Where two beams of a toy arm run parallel with 6.55 mm between their faces, this part locks them together at one point and keeps that gap open for a link to swing in. Both beams have a 4.2 mm hole on the same axis, with a recess 5.4 mm wide and 1 mm deep at both ends, through 6.15 mm of thickness. The hardest place is a lever at the elbow, where a forced stop tries to slide one beam across the other with about 30 N; children push the joint together and pull it apart by hand, and the yearly need is 600,000.

The simplest answer is a short rod with a snap peg at each end. Its body is 6.15 mm long and 6.2 mm in diameter, wider than the 5.4 mm recesses, so it can't slip into a beam.

Acetal springs well enough for the pegs' 0.9 mm legs. Those legs are also the weakest section: 30 N across both, about 3.7 mm², is 8 MPa in shear. A 5.1 mm flange at each peg's root sits in the beam's recess and helps to take the sideways push once the legs have given 0.1 mm. The push also tips the rod, because it acts across the gap: 30 N at about 3.7 mm from the rod's middle is 110 N mm at each peg. The flange's edge and the barb opposite hold that as a pair about 4.7 mm apart, with up to 24 N on one barb. That is 13 MPa of pull in its leg before any bending, more than the shear, and the barb is meant to let go by hand. So the first mouldings must show that the pegs stay in at 30 N sideways.

A solid 6.2 mm rod would sink as it cools. A flute 2.2 mm wide from each side leaves a 1.4 mm web between two walls about 2 mm thick. The injection mould parts lengthwise, through the middle of the web, and opens square to the rod's axis, so flutes and peg slots all open in the direction of pull.

CAD program (build123d, mm):

```python
"""Standoff 6."""

from functools import cache
from math import radians, tan
from build123d import *

LAYER = 6.35
PLAY = 0.2  # a beam is this much thinner than its layer, so that neighbours turn freely
SEAT_DEPTH = 1.0
SHANK = 4.1
BARB, BARB_WIDTH, BARB_RAMP, SLOT = 5.0, 2.4, 80, 2.3
TIP_SUNK = 0.15  # the tip stays under the beam's face when the flange is pushed home
NIB, NIB_WIDTH = 4.4, 0.8  # only for pegs longer than one layer; this part has no nibs
FLANGE = 5.1
STANDOFF, FLUTE, FLUTE_WEB = 6.2, 2.2, 1.4


@cache
def peg(layers=1, shank=SHANK):
    """A snap peg along +X from a layer's border: a flange, a solid shank, and in the last layer two legs with a ramped barb."""
    face = layers * LAYER - PLAY / 2
    tip, catch, ramp = face - TIP_SUNK, face - SEAT_DEPTH, (BARB - shank) / 2 / tan(radians(BARB_RAMP))
    with BuildPart() as body:
        with BuildSketch():
            Polygon((-PLAY, 0), (-PLAY, FLANGE / 2), (SEAT_DEPTH, FLANGE / 2), (SEAT_DEPTH, shank / 2), (catch, shank / 2), (catch + ramp, BARB / 2), (tip, shank / 2 - 0.05), (tip, 0), align=None)
        revolve(axis=Axis.X)
        with BuildSketch(Plane.YZ.offset((layers - 1) * LAYER + SEAT_DEPTH + 0.05)):
            Rectangle(SLOT, 2 * BARB)
            with GridLocations(0, BARB_WIDTH + BARB, 1, 2):
                Rectangle(2 * BARB, BARB)
        extrude(amount=LAYER, mode=Mode.SUBTRACT)
        for k in range(1, layers):
            nib = [(0, shank / 2 - 0.1), (0.05, NIB / 2), (0.2, NIB / 2), (SEAT_DEPTH, shank / 2 - 0.1)]
            with BuildSketch(Plane((catch - k * LAYER, 0, 0))):
                Polygon(*[(x, -y) for x, y in nib], *reversed(nib), align=None)
            extrude(amount=NIB_WIDTH / 2, both=True)
    return body.part


layers = 1
end = None

length = layers * LAYER - PLAY
with BuildPart() as body:
    Cylinder(STANDOFF / 2, length, rotation=(0, 90, 0))
    with PolarLocations(layers * LAYER / 2, 2):
        add(end or peg())
    with BuildSketch(Plane.XY.offset(FLUTE_WEB / 2)):
        Rectangle(length - 1.6, FLUTE)
    flute = extrude(amount=STANDOFF / 2, mode=Mode.SUBTRACT)
    mirror(flute, Plane.XY, mode=Mode.SUBTRACT)

result = body.part
```
